- Function: let eight screws clamp an aluminium web to a robot joint's steel output hub at full preload, without their heads sinking in.
- Datum: the joint's axis and the web's free face.
- Screws: M8 × 30, class 12.9, heads 13 across, evenly spaced on a 52 mm circle, about 29 kN each.
- Web: 11 thick, of cast A356-T6 in two of the three places; it yields at roughly 200 MPa. It has a central hole of 36 and a flat machined seat of 72.
- The hub's threads begin behind the web; at least 12 mm must be engaged.
- Leads pass through the middle within a 25 circle. In one place a connector begins 36 from the axis.
- The joint passes up to 600 N m, reversing.
- Dry, indoors, some oil mist.
- Yearly need: 900.

A bare M8 head bears on π/4 × (13² − 9²) = 69 mm², so 29 kN presses at 420 MPa, twice what the casting stands. Ordinary 16 mm washers still give about 210. One ring under all eight heads does better.

It runs from 34 to 70 mm in diameter, 9 to each side of the bolt circle. On the web, outside its 36 hole and less the screw holes, about 2300 mm² bear: 8 × 29,000/2300 = 100 MPa on average. The outside fits the 72 seat, and the bore clears the leads.

The ring must not dent under the heads itself, hence wear plate of 450 HB. Laser cutting suits that hardness and gives the eight 9 mm holes in the same pass. At 4 mm thick it leaves 30 − 11 − 4 = 15 mm of screw in the hub. The ring is deburred so that it lies flat, then blackened against rust.

The part in FreeCAD (millimetres):

```python
"""Clamp ring 32. Hard steel under the hub screws' heads: it spreads their full preload to less than 120 MPa on the web."""

import math
import FreeCAD as App
import Part
from FreeCAD import Vector

CLEARANCE = {2: 2.4, 2.5: 2.9, 3: 3.4, 4: 4.5, 5: 5.5, 6: 6.6, 8: 9, 10: 11}


def polar(radius, angle):
    return radius * math.cos(math.radians(angle)), radius * math.sin(math.radians(angle))


def bolt_circle(diameter, count, start=0):
    return tuple(polar(diameter / 2, start + 360 * k / count) for k in range(count))


hub_pcd = 52
hub_bolt = 8
hub_count = 8
hub_spots = bolt_circle(hub_pcd, hub_count)
clamp_d = round(hub_pcd + 2 * CLEARANCE[hub_bolt])
clamp = hub_bolt / 2

ring = Part.makeCylinder(clamp_d / 2, clamp)
bore = Part.makeCylinder(hub_pcd - clamp_d / 2, clamp)
holes = [Part.makeCylinder(CLEARANCE[hub_bolt] / 2, clamp, Vector(x, y, 0)) for x, y in hub_spots]

result = ring.cut([bore] + holes)
Part.show(result)
```
